The output pinion of a servo motor drives a robot's gear and also clamps the motor's front bearing. Distances run forward from that bearing's inner ring.

- Teeth: module 0.7, 22 teeth, 20°, profile shift 0.15, from 8 to 19.5 mm
- The mating wheel is wider than these teeth and must run clear behind them
- Inner ring: 12 mm bore, 17 mm outside
- Shaft seat: 10.02 mm (0 / +0.006), ending at 16.5; it swells to 11 mm at the bearing, then an M6 stud follows in front
- M6 nut, 10 mm across flats, bears on the pinion's front
- 5.5 N m and 770 N at peak, reversing; no slip allowed
- Runs in gear oil; 3,000 a year

Tooth load is 714 N tangentially, or 714 / (11.5 x 0.7) = 89 MPa before form and notch factors, which multiply it several times. With reversals and wear, that calls for hard teeth on a tough core: 16MnCr5, hobbed and case-hardened, with the bore then ground.

The teeth, a hub and a flange are one piece. The hub is 13.4 mm across, just under the 13.9 mm tooth root, so the wider wheel clears it and a small hob has room to run out. The 15 mm flange gives a broader face against the bearing's ring than the hub would.

A key would cut into the thin metal under the teeth. The 10 H6 bore is pressed on instead, at least 0.011 mm tight; it should grip about 14 N m, to be tested. Its mouth opens to 11.6 mm to clear the shaft's radius. A 2.5 mm end wall takes the nut.

The model, in CadQuery:

```python
"""Pinion. Its front face, under the nut, is at z = 0, and z runs back to the bearing's inner ring at 19.5. Sizes ending in _AT are measured from the motor's flange face, negative to the front."""

from math import acos, cos, degrees, pi, radians, sin, tan
import cadquery as cq

SPIGOT_L = 8
LIP_T = 1
FRONT_BEARING_AT = LIP_T - SPIGOT_L
MODULE, TEETH, SHIFT, PINION_W, PINION_AT = 0.7, 22, 0.15, 11.5, -26.5
PINION_D = MODULE * (TEETH + 2 + 2 * SHIFT)
PINION_L = FRONT_BEARING_AT - PINION_AT
BACKLASH = 0.05
PINION_HUB_D = 13.4  # under the teeth's roots, so that a wider wheel clears it
PINION_FLANGE_D, PINION_FLANGE_T = 15, 1.5  # abuts the bearing's inner ring
PINION_BORE = 10
PINION_WALL, PINION_HOLE_D = 2.5, 6.4  # the nut bears on the end wall
PINION_MOUTH, PINION_RELIEF = (0.8, 1.4), (0.2, 1.1)  # lead-in and grinding relief of the bore: across, along


def polar(r, angle):
    return r * cos(radians(angle)), r * sin(radians(angle))


def pinion_skin():
    """The blank's outside from its front face to the bearing, as (r, z) points."""
    tip, hub, flange, foot = PINION_D / 2, PINION_HUB_D / 2, PINION_FLANGE_D / 2, PINION_L - PINION_FLANGE_T
    return [(tip - 0.4, 0), (tip, 0.4), (tip, PINION_W - 0.4), (tip - 0.4, PINION_W), (hub, PINION_W), (hub, foot), (flange, foot), (flange, PINION_L - 0.2), (flange - 0.2, PINION_L)]


def pinion_bore():
    r, relief = PINION_BORE / 2, PINION_WALL + PINION_RELIEF[1]
    return [(r + PINION_MOUTH[0], PINION_L), (r, PINION_L - PINION_MOUTH[1]), (r, relief), (r + PINION_RELIEF[0], relief), (r + PINION_RELIEF[0], PINION_WALL),
            (PINION_HOLE_D / 2, PINION_WALL), (PINION_HOLE_D / 2, 0)]


pitch_r, pressure = MODULE * TEETH / 2, radians(20)
base_r, root_r, tip_r = pitch_r * cos(pressure), pitch_r - (1.25 - SHIFT) * MODULE, PINION_D / 2


def half_tooth(r):
    angle = acos(min(base_r / r, 1))
    return degrees(((pi / 2 + 2 * SHIFT * tan(pressure)) * MODULE - BACKLASH) / (2 * pitch_r) + tan(pressure) - pressure - tan(angle) + angle)


radii = [base_r + (tip_r - base_r) * k / 4 for k in range(5)]
left, right = [[polar(r, side * (180 / TEETH - half_tooth(r))) for r in radii] for side in (1, -1)]
root = [polar(root_r, side * (180 / TEETH - half_tooth(base_r))) for side in (-1, 0, 1)]
gap = (
    cq.Workplane("XY")
    .moveTo(*left[0])
    .spline(left[1:], includeCurrent=True)
    .lineTo(tip_r + MODULE, 0)
    .lineTo(*right[-1])
    .spline(right[-2::-1], includeCurrent=True)
    .lineTo(*root[0])
    .threePointArc(root[1], root[2])
    .close()
    .extrude(PINION_W)
)
gaps = (
    cq.Workplane("XY")
    .polarArray(0, 180 / TEETH, 360, TEETH)
    .eachpoint(lambda loc: gap.val().moved(loc))
)

pinion = (
    cq.Workplane("XZ")
    .polyline(pinion_skin() + pinion_bore())
    .close()
    .revolve(360, (0, 0, 0), (0, 1, 0))
    .cut(gaps)
)

result = pinion
```
